- Two of these hold a robot's front bumper bar off its nose, 108 to each side of the middle.
- Behind: a steel foot plate, 40 wide and 62 high, bolted to the frame at 22 above and below the stay's axis. The bolt heads need a key. A 6 mm hole through the plate's middle vents the stay during welding and coating.
- In front: a bar of 25 mm square steel tube, its rear face 41.5 from the foot's front face, on the same axis.
- Load: the robot pushes against a wall with all its tyre grip, 670 N. If only the end of the bar touches, 340 from the middle, the nearer stay takes 1,400 N of push and the other 720 N of pull.
- Rain and road salt; coated together with bar and feet.
- 200 a year.

A short strut between two flat faces calls for a square-cut piece of tube. I take 25 × 25 × 1.5 in S235, sawn to 41.5 and welded all round at both ends.

The push alone hardly matters: 1,400 N on about 138 mm² is 10 MPa. Bending counts for more, because the weld makes the stay turn with the bar. At worst the nearer stay takes the whole moment of the bar's free end, 670 N × 232 mm = 155 N m; on a section modulus of about 1,000 mm³ that is 155 MPa. Together they make 165 MPa against a yield of 235, so the tube holds, by a factor of 1.4. The section is chosen for its neighbours. It is as high as the bar, so their faces line up for the weld, and one size of tube serves both.

On the foot it leaves 9.5 from the tube's face to each bolt's centre, which keeps the heads within reach of a key. A solid block would be heavier and need more heat to weld. A bent bracket would need a bend and still have less stiffness against a sideways knock.

The model, in build123d:

```python
"""Front stay."""

from build123d import *

SKIN = 1.5
NOSE_Y = 529
BUMPER_TUBE = 25
REAR_BUMPER_Y = 620
FRONT_BUMPER_Y = 600
STAY_FOOT = (40, 62, 3)
TUBE_W, TUBE_H, TUBE_WALL, TUBE_R = 40, 30, 2, 3


def tube(length, w=TUBE_W, h=TUBE_H, wall=TUBE_WALL, r=TUBE_R):
    """Rectangular tube along x, about its middle."""
    with BuildPart() as part:
        with BuildSketch(Plane.YZ):
            RectangleRounded(w, h, r)
            RectangleRounded(w - 2 * wall, h - 2 * wall, r - wall, mode=Mode.SUBTRACT)
        extrude(amount=length / 2, both=True)
    return part.part


BUMPER_SECTION = dict(w=BUMPER_TUBE, h=BUMPER_TUBE, wall=1.5, r=2)
STAY_FOOT_Y = NOSE_Y + SKIN + STAY_FOOT[2]
REAR_STAY_L, FRONT_STAY_L = (y - BUMPER_TUBE - STAY_FOOT_Y for y in (REAR_BUMPER_Y, FRONT_BUMPER_Y))

result = tube(FRONT_STAY_L, **BUMPER_SECTION)
```
